Design the deck of a radio-controlled airboat, 6,000 a year. Datum: stern corners, centreline, hull bottom.

- It closes a hull 624 mm long and 368 mm wide. The gunwale is 71 mm up at the stern and falls 1.3° to the bow. The hull's glue flange lies under it, 4 mm in from the edge.
- Screws enter it from above, 35.5 mm up: motor stand at x 82 and 149, y ±86; propeller guard at x 30 and 113, y ±123, and x 210, y ±50.5; rudder bracket at x 31.5, y ±38. Blocks glued below take the threads.
- It holds a 135 x 44 x 22 mm battery crosswise, with an 8 mm plug on top, under a removable lid of 150 x 158 mm centred at x 303. The lid seals on a 4 mm sponge ring squeezed to 2.7 mm.
- A motor controller, 53 x 30 mm, sits at x 147, above standing water.
- The steering servo stands in the battery well, on screws at x 260 and 308, y -55, 16 mm up. Its pushrod runs aft through the well's rear rim, 44 mm up, to a guide at x 128. The foredeck carries five lamp bars, and the propeller guard two lamps, whose leads enter the deck at x 117, y ±110. All the lamps' leads pass under the deck into the well. A latch at x 382 and two hooks at y ±55 hold the lid. A tube with bellows, grommets, pegs and sealant close the holes for all these.

The motor pushes with 20 N, 126 mm above the screws. Spray must run off aft.

A shell this large, at 6,000 a year, suits vacuum forming: 2 mm ABS sheet over a raised tool, about 1.6 mm on average afterwards.

The cockpit floor is level at 35.5 mm and runs out over a cut-down transom, so water leaves aft. The battery well is part of the same sheet, so it has no joint to leak. Its rim stands at 58.5 mm, 23 mm above the floor. Inside it, a 6 mm ledge at 55.5 mm takes the sponge ring. The well's floor at 16 mm leaves 42 mm under the lid for pad, pack and plug.

The well is 42 mm deep and 140 mm long, so its lower corners stretch most. They widen from R7 to R14 in plan, with R7 at the floor, and the walls lean 3°. The well's walls and floor have about twice the area of its mouth, so the sheet thins to about 1 mm on average there: 1.25 mm high on the walls, where the hooks' catches and the pushrod's tube sit, 0.9 mm in the lower part, and 0.45 mm in the corners; the program draws the mean 1.6 mm throughout. A foam block glued between the well and the hull's bottom bears its floor. A plinth lifts the controller to 49 mm, and a notch in the rim lets its leads in. The notch goes down to 51 mm, 4.5 mm below the ledge, so sealant must fill it round the leads, flush with the ledge, or the sponge ring leaks there. An 8 mm skirt covers the hull joint. Holes are drilled after trimming.

CAD program (build123d, mm):

```python
"""Deck."""

from functools import cache
from math import atan2, cos, radians, sin, sqrt, tan
from build123d import *

HANGING = (Align.CENTER, Align.CENTER, Align.MAX)
SIDES = (-1, 1)  # starboard, port
HULL_L, BEAM, WIDEST_X = 624, 368, 245
SIDE_R, STERN_R, STERN_BOW, CORNER_R = 2200, 2000, 7, 9  # plan: side arcs, hollow transom and its depth, corners
SHEER_Z, SHEER_DROP = 71, 1.3  # gunwale at the stern, and its fall to the bow in degrees
DECK_T = 1.6
SKIRT, SKIRT_DRAFT, EDGE_R = 8, 3, 3
FLOOR_Z, FLOOR_IN, KNEE_Z, KNEE_IN, WALL_LEAN = 35.5, 43, 45, 29, 22  # cockpit floor and wall, in from the gunwale's edge
RAMP_X, RAMP_ANGLE = 489, 30
TRANSOM_Y, TRANSOM_RISE, TRANSOM_W = 80, 28, 19  # cut-down transom: flat half width, slope, thickness of its knees
FLANGE_IN = 4
TUB_X, TUB_L, TUB_W, TUB_R, TUB_DRAFT, WELL_DRAFT, CREASE_R = 303, 164, 172, 12, 4, 3, 2.5
BEAD_R, LEDGE_R, WELL_R, WELL_FLOOR_R = 1.8, 2.4, (7, 14), 7  # the well's corners widen from ledge to floor, where the sheet is drawn furthest
TUB_AFT = TUB_X - TUB_L / 2
RIM_Z, LEDGE_Z, TUB_Z, BEAD_W, LEDGE_W = 58.5, 55.5, 16, 6, 6
NOTCH_W, NOTCH_Z, NOTCH_R, NOTCH_SLOPE = 13, 51, 1.5, 55
PAD_X, PAD_L, PAD_W, PAD_Z, PAD_STEP = 156, 68, 44, 49, 8
FRONT_R = 50.5
STRIP_Y = 123
STRIP_SCREW_X = (30, 113)
TAB_SCREW_X = 210
CAGE_SCREWS = [(x, s * STRIP_Y) for s in SIDES for x in STRIP_SCREW_X] + [(TAB_SCREW_X, s * FRONT_R) for s in SIDES]
STAND_SCREWS = [(x, s * 86) for s in SIDES for x in (82, 149)]
RUDDER_X, RUDDER_Y, RUDDER_Z, RUDDER_RAKE = -1.2, 60, 40, 4
BRACKET_Y = 38
BRACKET_SCREW_X = 31.5
BRACKET_SCREWS = [(BRACKET_SCREW_X, s * BRACKET_Y) for s in SIDES]
HORN_R = 18
HORN_Z = 4
SERVO_X, SERVO_Y, SERVO_Z, SERVO_OUT = 284, -43.5, 31, 10  # standard servo, 40 x 20, eyelets on 48 x 10; SERVO_Y lies under its lugs
SERVO_ARM = 13
ARM_Y = -29
SERVO_BLOCK_SCREWS = [(SERVO_X + s * 24, SERVO_Y - 11.5) for s in SIDES]
ROD_Z = SERVO_Z + SERVO_ARM
ROD_HOLE = 12
SADDLE_PITCH = 13
GUIDE_AT = (128, -37.1)
GUIDE_SCREWS = [(GUIDE_AT[0], GUIDE_AT[1] + s * SADDLE_PITCH / 2) for s in SIDES]
STRIKE_Y = 55
STRIKE_Z = 38
STRIKE_HOLE, STRIKE_PEGS = 3, [(s * 5, 3.5) for s in SIDES]
LATCH_X = 382
POST_HOLE = 4.2
POST_DEPTH = 6.5
FRONT_LAMPS_X, FRONT_LAMPS_Y, SIDE_LAMPS = 599, 77, (562, 132)
GROMMET, SMALL_GROMMET, HARNESS_GROMMET = (5, 7, 10), (2.6, 4.5, 7), (7, 9, 12)  # bore, hole, flange
BOW_GROMMETS, FOOT_GROMMETS = [(537, s * 52) for s in SIDES], [(117, s * 110) for s in SIDES]
HARNESS_Y, HARNESS_Z = 32.5, 28


def facing(at, way, across=None):
    """A place whose z points that way."""
    return Plane(Vector(at), x_dir=across, z_dir=way).location


def sheer(x):
    return SHEER_Z - x * tan(radians(SHEER_DROP))


def half_beam(x, inset=0):
    return BEAM / 2 - SIDE_R + sqrt((SIDE_R - inset) ** 2 - (x - WIDEST_X) ** 2)


def plan_view(inset):
    """The gunwale's outline from above, drawn in by inset."""
    bow, stern = HULL_L - inset, STERN_BOW + inset
    corner = stern - half_beam(0, inset) ** 2 / (2 * (STERN_R + inset))
    with BuildSketch() as outline:
        with BuildLine():
            for side in (1, -1):
                ThreePointArc((corner, side * half_beam(corner, inset)), (WIDEST_X, side * (BEAM / 2 - inset)), (bow, side * half_beam(bow, inset)))
            Line((bow, half_beam(bow, inset)), (bow, -half_beam(bow, inset)))
            ThreePointArc((corner, half_beam(corner, inset)), (stern, 0), (corner, -half_beam(corner, inset)))
        make_face()
        fillet(outline.vertices(), max(CORNER_R - inset, 3))
    return outline.sketch


def below_sheer(down):
    """All that lies more than down under the gunwale's plane."""
    with BuildPart() as slab:
        with Locations(Pos(0, 0, SHEER_Z - down) * Rot(0, SHEER_DROP, 0) * Pos(HULL_L / 2, 0, 0)):
            Box(HULL_L + 120, BEAM + 120, 120, align=HANGING)
    return slab.part


def transom_cut(down):
    """The room above the cut-down transom, lowered by down."""
    flat = TRANSOM_Y + down * tan(radians(TRANSOM_RISE / 2))
    rise = 100 * tan(radians(TRANSOM_RISE))
    with BuildPart() as room:
        with BuildSketch(Plane.YZ.offset(-70)):
            Polygon((-flat, FLOOR_Z - down), (flat, FLOOR_Z - down), (flat + 100, FLOOR_Z - down + rise), (-flat - 100, FLOOR_Z - down + rise), align=None)
        extrude(amount=100)
    return room.part


def cockpit(under):
    """The well between the gunwales, open aft; under grows it to the sheet's far side."""
    lean, shelf = radians(WALL_LEAN), atan2(KNEE_Z - FLOOR_Z, FLOOR_IN - KNEE_IN)
    with BuildPart() as port:
        with BuildSketch(Plane.YZ.offset(WIDEST_X)) as section:
            knee = Vector(BEAM / 2 - KNEE_IN, KNEE_Z)
            low, high = knee - Vector(cos(shelf), sin(shelf)) * 40, knee + Vector(sin(lean), cos(lean)) * 45
            Polygon((-BEAM, low.Y), low, knee, high, (-BEAM, high.Y), align=None)
            if under:
                offset(amount=under, kind=Kind.INTERSECTION)
            fillet(section.vertices().sort_by_distance((knee.X, knee.Y))[0], 6 + under)
        axis = Axis((WIDEST_X, BEAM / 2 - SIDE_R, 0), (0, 0, 1))
        revolve(axis=axis, revolution_arc=22)
    wall = port.part.rotate(axis, -12)
    with BuildPart() as well:
        with BuildSketch(Plane.XZ) as profile:
            foot = RAMP_X + under * tan(radians(RAMP_ANGLE / 2))
            Polygon((-20, FLOOR_Z - under), (foot, FLOOR_Z - under), (foot + 44 / tan(radians(RAMP_ANGLE)), FLOOR_Z - under + 44), (-20, FLOOR_Z - under + 44), align=None)
            fillet(profile.vertices().sort_by_distance((foot, FLOOR_Z))[0], 12 + under)
        extrude(amount=BEAM, both=True)
        add(wall, mode=Mode.INTERSECT)
        add(wall.mirror(Plane.XZ), mode=Mode.INTERSECT)
        creases = [e for f in well.faces() if abs(f.normal_at().Y) < 1e-4 and f.normal_at().Z < -0.5 for e in f.edges() if abs((e @ 0.5).Y) > 50]
        fillet(creases, 4 + under)
    return well.part


def knee(under):
    """The wedge of transom that rises from the floor to the port gunwale."""
    with BuildPart() as wedge:
        start = Pos(0, TRANSOM_Y, FLOOR_Z) * Rot(TRANSOM_RISE, 0, 0) * Pos(0, -14, -under)
        front = TRANSOM_W - 0.85 * under
        with BuildSketch(Plane(start * Rot(90, 0, 0))) as section:
            Polygon((-10, 0), (-10, -40), (front + 8, -40), (front, 0), align=None)
            fillet(section.vertices().sort_by_distance((TRANSOM_W, 0))[0], EDGE_R - under)
        extrude(amount=-115)
        add(below_sheer(under), mode=Mode.INTERSECT)
        split(bisect_by=Plane.XY.offset(FLOOR_Z - 5))
    return wedge.part


def mound(x, length, width, radius, top, bottom, draft, edge, under):
    """A drafted, round-edged plinth on the deck; length and width hold at its top."""
    with BuildPart() as plinth:
        with BuildSketch(Plane.XY.offset(top - under)):
            with Locations((x, 0)):
                RectangleRounded(length - 2 * under, width - 2 * under, radius - under)
        extrude(amount=bottom - top + under, taper=-draft)
        fillet(plinth.edges().group_by(Axis.Z)[-1], edge - under)
    return plinth.part


def hollow(inset, top, bottom, radii, corner, under):
    """A drafted well inside the tub's rim; inset holds at its top, and radii are its corners' at top and bottom."""
    with BuildPart() as well:
        for z, radius in zip((top + 3, bottom - under), radii):
            with BuildSketch(Plane.XY.offset(z)):
                with Locations((TUB_X, 0)):
                    grow = under - inset + (z - top) * tan(radians(WELL_DRAFT))
                    RectangleRounded(TUB_L + 2 * grow, TUB_W + 2 * grow, radius + under)
        loft(ruled=True)
        fillet(well.edges().group_by(Axis.Z)[0], corner + under)
    return well.part


@cache
def deck_form(under):
    """The deck as a solid plug: its outer face (under = 0), or its underside."""
    with BuildPart() as plug:
        with BuildSketch(Plane.XY.offset(SHEER_Z + 2)):
            add(plan_view(under + 0.8))
        extrude(amount=-SHEER_Z - 2, taper=-SKIRT_DRAFT)
        prism = plug.part
        add(below_sheer(under), mode=Mode.REPLACE)
        add(cockpit(under), mode=Mode.SUBTRACT)
        top = plug.faces().filter_by(lambda f: f.normal_at().Z > 0.99).sort_by(Axis.Z)[-1]
        fillet([e for e in top.edges() if abs((e @ 0.5).Y) < BEAM / 2 and 0 < (e @ 0.5).X < HULL_L], EDGE_R - under)
        add([knee(under), knee(under).mirror(Plane.XZ)])
        add(prism, mode=Mode.INTERSECT)
        skirt = plug.faces().filter_by(lambda f: 0 < f.normal_at().Z < 0.1)
        tops = [e for f in plug.faces().filter_by(lambda f: f.normal_at().Z > 0.3) for e in f.edges()]
        fillet([e for f in skirt for e in f.edges() if e in tops], EDGE_R - under)
        add(mound(TUB_X, TUB_L, TUB_W, TUB_R, RIM_Z, FLOOR_Z - 4, TUB_DRAFT, 2.5, under))
        add(mound(PAD_X, PAD_L, PAD_W, 6, PAD_Z, FLOOR_Z - 4, 12, 3, under))
        add(mound(PAD_X + PAD_STEP, PAD_L, PAD_W - 2, 5, (PAD_Z + FLOOR_Z) / 2, FLOOR_Z - 4, 12, 2.5, under))
        floor = plug.faces().filter_by(Plane.XY).sort_by(SortBy.AREA)[-2]
        fillet([e for wire in floor.inner_wires() for e in wire.edges()], CREASE_R + under)
        if under:  # the sheet rounds itself over the edge of the pad's step
            fillet(plug.edges().sort_by_distance((PAD_X + PAD_L / 2, 0, (PAD_Z + FLOOR_Z) / 2 - under))[0], under + 0.4)
        add(hollow(BEAD_W, RIM_Z, LEDGE_Z, (8, 8), 1.2, under), mode=Mode.SUBTRACT)
        add(hollow(BEAD_W + LEDGE_W, LEDGE_Z, TUB_Z, WELL_R, WELL_FLOOR_R, under), mode=Mode.SUBTRACT)
        for level, radius in ((RIM_Z - under, BEAD_R), (LEDGE_Z - under, LEDGE_R)):
            land = plug.faces().filter_by(Plane.XY).filter_by_position(Axis.Z, level - 0.01, level + 0.01)[0]
            fillet(land.inner_wires()[0].edges(), radius - 0.75 * under)  # the tool's edges are rounded a little more than the wall asks
        with BuildSketch(Plane.YZ.offset(TUB_X - TUB_L / 2 - 5)) as notch:  # way for the controller's leads
            with Locations((0, NOTCH_Z - under)):
                Trapezoid(NOTCH_W + 2 * under * tan(radians(NOTCH_SLOPE / 2)) + 24 / tan(radians(NOTCH_SLOPE)), 12, NOTCH_SLOPE, rotation=180, align=(Align.CENTER, Align.MAX))
            fillet(notch.vertices().group_by(Axis.Y)[0], 1.5 + under)
        extrude(amount=25, mode=Mode.SUBTRACT)
        if not under:
            fillet([e for e in plug.edges(Select.LAST) if abs((e % 0.5).X) < 0.999 and abs((e @ 0.5).Y) < NOTCH_W + 0.5 and NOTCH_Z - 0.01 < (e @ 0.5).Z], NOTCH_R)
    return plug.part


@cache
def under_skirt(down):
    """The ring of room below the deck's edge, from down under the gunwale and transom."""
    with BuildPart() as ring:
        add(below_sheer(down))
        add(transom_cut(down), mode=Mode.SUBTRACT)
    return ring.part


ON_SHEER = Pos(0, 0, SHEER_Z) * Rot(0, SHEER_DROP, 0)


@cache
def make_deck():
    """Built as it lies on the hull, then levelled: the gunwale is its z = 0."""
    with BuildPart() as deck:
        add(deck_form(0))
        add(deck_form(DECK_T), mode=Mode.SUBTRACT)
        with BuildPart(mode=Mode.SUBTRACT):
            add(under_skirt(SKIRT))
            with BuildSketch(Plane.XY.offset(5)):
                add(plan_view(FLANGE_IN + 1))
            extrude(amount=SHEER_Z, mode=Mode.SUBTRACT)
        add([Solid.make_cylinder(d / 2, depth, Plane(at, z_dir=along)) for at, along, d, depth in deck_holes()], mode=Mode.SUBTRACT)
        add(ON_SHEER.inverse() * deck.part, mode=Mode.REPLACE)
    return deck.part


def on_foredeck(x, y, heading=0):
    return Pos(x, y, sheer(x)) * Rot(0, SHEER_DROP, 0) * Rot(0, 0, heading)


def tub_wall_x(z):
    """The inner face of the tub's rear wall."""
    return TUB_AFT + BEAD_W + LEDGE_W + (LEDGE_Z - z) * tan(radians(WELL_DRAFT))


def on_tub_wall(y, z):
    """A place on that face: z points into the tub, x to port."""
    return facing((tub_wall_x(z), y, z), (cos(radians(WELL_DRAFT)), 0, sin(radians(WELL_DRAFT))), (0, 1, 0))


def deck_holes():
    """Every hole drilled in the deck: where it starts, its direction, diameter and depth."""
    down = Vector(0, 0, -1)
    pegs = [(on_tub_wall(s * STRIKE_Y, STRIKE_Z) * Pos(x, y), STRIKE_HOLE) for s in SIDES for x, y in STRIKE_PEGS]
    normal = on_foredeck(0, 0).z_axis.direction
    holes = [(Vector(x, y, FLOOR_Z), down, 3, 3) for x, y in STAND_SCREWS + CAGE_SCREWS + BRACKET_SCREWS]
    holes += [(Vector(x, y, TUB_Z), down, 3, 3) for x, y in SERVO_BLOCK_SCREWS]
    holes += [(Vector(x, y, FLOOR_Z), down, 2.3, 3) for x, y in GUIDE_SCREWS]
    holes += [(Vector(x, y, FLOOR_Z), down, SMALL_GROMMET[1], 3) for x, y in FOOT_GROMMETS]
    holes += [((bar * Pos(s * SADDLE_PITCH / 2, 0, 0)).position, -normal, 2.3, 3) for bar in lamp_bars() for s in SIDES]
    holes += [(on_foredeck(x, y).position, -normal, GROMMET[1], 3) for x, y in BOW_GROMMETS]
    holes += [(Vector(LATCH_X, 0, RIM_Z), down, POST_HOLE, POST_DEPTH + 1.5)]
    holes += [(at.position, -at.z_axis.direction, d, 3) for at, d in pegs + [(on_tub_wall(HARNESS_Y, HARNESS_Z), HARNESS_GROMMET[1])]]
    holes += [(on_pushrod(tub_wall_x(ROD_Z) + 0.5), ROD_WAY, ROD_HOLE, 19)]
    return [(at - along * 0.5, along, d, depth + 0.5) for at, along, d, depth in holes]


def rudder_at(side):
    """A rudder's frame: z up its hinge from the lower bearing, x forward."""
    return Pos(RUDDER_X, side * RUDDER_Y, RUDDER_Z) * Rot(0, RUDDER_RAKE, 0)


ARM_PIN = Vector(SERVO_X + SERVO_OUT, ARM_Y, ROD_Z)
HORN_PIN = (rudder_at(-1) * Pos(0, HORN_R, HORN_Z)).position
ROD_WAY = (HORN_PIN - ARM_PIN).normalized()  # aft


def on_pushrod(x):
    return ARM_PIN + ROD_WAY * ((x - ARM_PIN.X) / ROD_WAY.X)


def lamp_bars():
    """x is the way that the lamps shine, z is up from the foredeck."""
    return [on_foredeck(FRONT_LAMPS_X, k * FRONT_LAMPS_Y) for k in (-1, 0, 1)] + [on_foredeck(SIDE_LAMPS[0], s * SIDE_LAMPS[1], s * 90) for s in SIDES]


result = make_deck()
```
